- A brush roller's flange bearing is set up and down on an end plate to follow bristle wear. This part takes the bearing's screws on the inner side of that plate.
- Datum: the roller's axis and the end plate's inner face.
- Two M6 screws come through from outside, 26.5 mm left and right of the axis. Their slots are 7 mm wide and 15 mm high. The whole bearing moves 8 mm in all, and this part moves with it.
- The roller's 30 mm core turns with its end 4 mm from the plate's face; a 19 mm journal neck runs on from it through the plate.
- The fitter can reach only the screw heads, outside.
- The screw slots should not let dust through at any setting.
- Load: about 30 N on the bearing, plus the screws' clamping.
- 600 a year.

The fitter cannot hold a nut behind the plate, so both nuts sit in one strip that cannot turn. They are self-clinching M6 nuts in 8.7 mm holes, 53 mm apart, pressed in from the inner side so that tightening pulls them home. Clinch nuts need sheet softer than themselves, which suits 5052. At 3 mm it fits within the 4 mm before the core.

The core's end passes within 1 mm of the strip, so a 32 mm hole surrounds it, with 1 mm to spare all round. That leaves 6 mm of metal between this hole and each nut's hole.

The outline is 76 x 44 mm. The screw slots reach 30 mm from the axis and at most 11.5 mm above or below the screws at either end of the setting, so they stay covered. The opening round the journal is not sealed. The laser cuts everything in one pass, and tumbling breaks the edges.

The model, in build123d:

```python
"""Bearing nut plate. Clamps a brush bearing in the end plate's slots, and shuts them against the dust."""

from build123d import *

STRAP = 3
CLINCH_HOLE = {5: 6.4, 6: 8.7}
KFL002 = (15, 23, 42, 53)
CORE_D = 30
NUT_PLATE = (76, 44)


def both(*xs):
    return [side * x for side in (1, -1) for x in xs]


CUT = Mode.SUBTRACT
UNIT_HOLES = [(x, 0) for x in both(KFL002[3] / 2)]

with BuildPart() as plate:
    with BuildSketch():
        RectangleRounded(*NUT_PLATE, 6)
        Circle(CORE_D / 2 + 1, mode=CUT)
        with Locations(UNIT_HOLES):
            Circle(CLINCH_HOLE[6] / 2, mode=CUT)
    extrude(amount=STRAP)

result = plate.part
```
